With this piece the thumb pulls a pipette's piston up to fill the tip and pushes it down to empty it. Depths are from the rack's front face, forward positive; heights are from the middle of the rack's pocket.

- Housing wall: outer face at 2.7 mm, with a slot 11 mm wide and 58 mm long. The slot's ends must stop the slider after 50.8 mm.
- Rack, 3 mm thick: a central pocket 1.6 mm wide, 5.3 mm high, 1.5 mm deep.
- Beside it, two windows of the same height, from 3.05 to 4.70 mm off centre. From 1.5 mm behind the front face they widen outward to 5.20 mm.
- Fitted from the front through the slot, after the rack is in; removable for repair from inside.
- Load: 25 N up or down, gloved thumb.
- Wiped with isopropanol.
- 20,000 a year.

The slot is 58 mm long and the travel 50.8 mm, so the neck through it must be 7.2 mm high. A solid neck would sink in the mould. I split it into three blades, each 1.5 mm thick, that stand on the rack.

The middle blade ends in a key that fills the pocket. The outer two end in hooks that snap through the windows and grip 0.35 mm behind their step. Key and hooks are all 5.2 mm high and share the thumb's load. The hooks bend inward 0.35 mm on the way in. The blades run on inside the hollow slider to its front wall, so about 8.6 mm is free to bend: 1.5 x 1.5 x 0.35 / 8.6² = 1% strain, which ABS takes easily. Pinching the hooks from inside lets the slider go.

The outside is a shell 16 mm wide and 24.5 mm long with 1.6 mm walls, hollow from behind. A ridge at the top stands 11.7 mm out for the thumb, and six grooves cross the lower part.

The part in CadQuery (millimetres):

```python
"""Filling slider. x = 0 is its open back, 2.9 mm in front of the rack's front face; z = 0 is its top, 8.4 mm above the middle of the rack's pocket."""

import math

import cadquery as cq

DRAFT = 0.55  # degrees
PLAY = 0.2
PITCH = 1.0
STEPS = 50
RESERVE = 0.8  # slider travel that is left after the last whole step
FILL = STEPS * PITCH + RESERVE  # the slider's whole travel
FRONT = 16.7
SLIDER_SLOT_Z = (96.5, 154.5)
RACK_X = 14
RACK_T = 3
SLIDER_W, SLIDER_L, SLIDER_T, SLIDER_REACH, SLIDER_NECK = 16, 24.5, 5.8, 11.7, 12
BLADE_T, BLADE_Y, TONGUE_H, HOOK, CATCH_T, KEY_FIT = 1.5, 4.3, 5.2, 0.4, 1.5, 0.05  # the slider's key and two hooks in the rack
SLIDER_NECK_H = SLIDER_SLOT_Z[1] - SLIDER_SLOT_Z[0] - FILL  # the slot's ends stop the neck both ways
KEY_DROP = SLIDER_NECK - SLIDER_NECK_H / 2


def pad(x0, x1, width, z0, z1, y=0, draft=DRAFT):
    """A block along x that narrows from x0 to x1."""
    narrowing = 2 * (x1 - x0) * math.tan(math.radians(draft))
    return (
        cq.Workplane("YZ", origin=(x0, y, (z0 + z1) / 2))
        .rect(width, z1 - z0)
        .workplane(offset=x1 - x0)
        .rect(width - narrowing, z1 - z0 - narrowing)
        .loft(ruled=True)
    )


def slider_shell(wall):
    """The slider's outside, or the room that lies a wall inside it."""
    half = SLIDER_W / 2 - wall
    side = (
        cq.Workplane("XZ", origin=(0, SLIDER_W, 0))
        .polyline([(0, -wall), (0, wall - SLIDER_L), (SLIDER_T - wall, wall + 0.4 - SLIDER_L), (SLIDER_T - wall, 0.6 * wall - 7.4),
                   (SLIDER_REACH - wall, 0.7 * wall - 4), (SLIDER_REACH - wall, -wall - 0.2)])
        .close()
        .extrude(2 * SLIDER_W)
        .edges("|Y")
        .filter(lambda e: e.Center().x > 0.1)
        .fillet(2.1 - wall)
    )
    plan = (
        cq.Workplane("XY", origin=(0, 0, 1))
        .polyline([(-1, -half), (SLIDER_REACH + 1, 0.4 - half), (SLIDER_REACH + 1, half - 0.4), (-1, half)])
        .close()
        .extrude(-SLIDER_L - 2)
    )
    return (
        side.intersect(plan)
        .edges()
        .filter(lambda e: abs(e.Center().y) > 1 and e.Center().x > 0.1)
        .fillet(1.9 - wall)
    )


neck, blades = RACK_X - FRONT - PLAY, (-BLADE_Y, 0, BLADE_Y)
low, top = -SLIDER_NECK, SLIDER_NECK_H - SLIDER_NECK
inner, outer, catch, end = BLADE_Y - BLADE_T / 2, BLADE_Y + BLADE_T / 2 - HOOK, neck - CATCH_T - KEY_FIT, neck - RACK_T + 0.1

hollow = slider_shell(1.6)
for y in blades:
    hollow = hollow.cut(pad(neck, SLIDER_REACH, BLADE_T, low, top, y, draft=-DRAFT))

slider = slider_shell(0).cut(hollow)

# The neck is three blades that stand on the rack. The middle one keys into it; the outer two snap through it, and let go when pinched from inside the housing
for y in blades:
    slider = slider.union(pad(neck, 1, BLADE_T, low, top, y, draft=-DRAFT))

tongues = cq.Workplane("XY", origin=(0, 0, -KEY_DROP - TONGUE_H / 2))
hook = (
    tongues
    .polyline([(neck, inner), (neck, outer), (catch, outer), (catch, outer + HOOK), (catch - 0.3, outer + HOOK), (end, outer - 0.15), (end, inner)])
    .close()
    .extrude(TONGUE_H)
)
key_h = CATCH_T - 0.1
key_tip = BLADE_T / 2 - key_h * math.tan(math.radians(DRAFT))
key = (
    tongues
    .polyline([(neck, -BLADE_T / 2), (neck, BLADE_T / 2), (neck - key_h, key_tip), (neck - key_h, -key_tip)])
    .close()
    .extrude(TONGUE_H)
)
slider = slider.union(hook).union(hook.mirror("XZ")).union(key)

# Thumb grooves
grooves = cq.Workplane("YZ", origin=(SLIDER_T, 0, -15.5)).rarray(1, 2.2, 1, 6).box(10, 1, 0.8)
slider = slider.cut(grooves)

result = slider
```
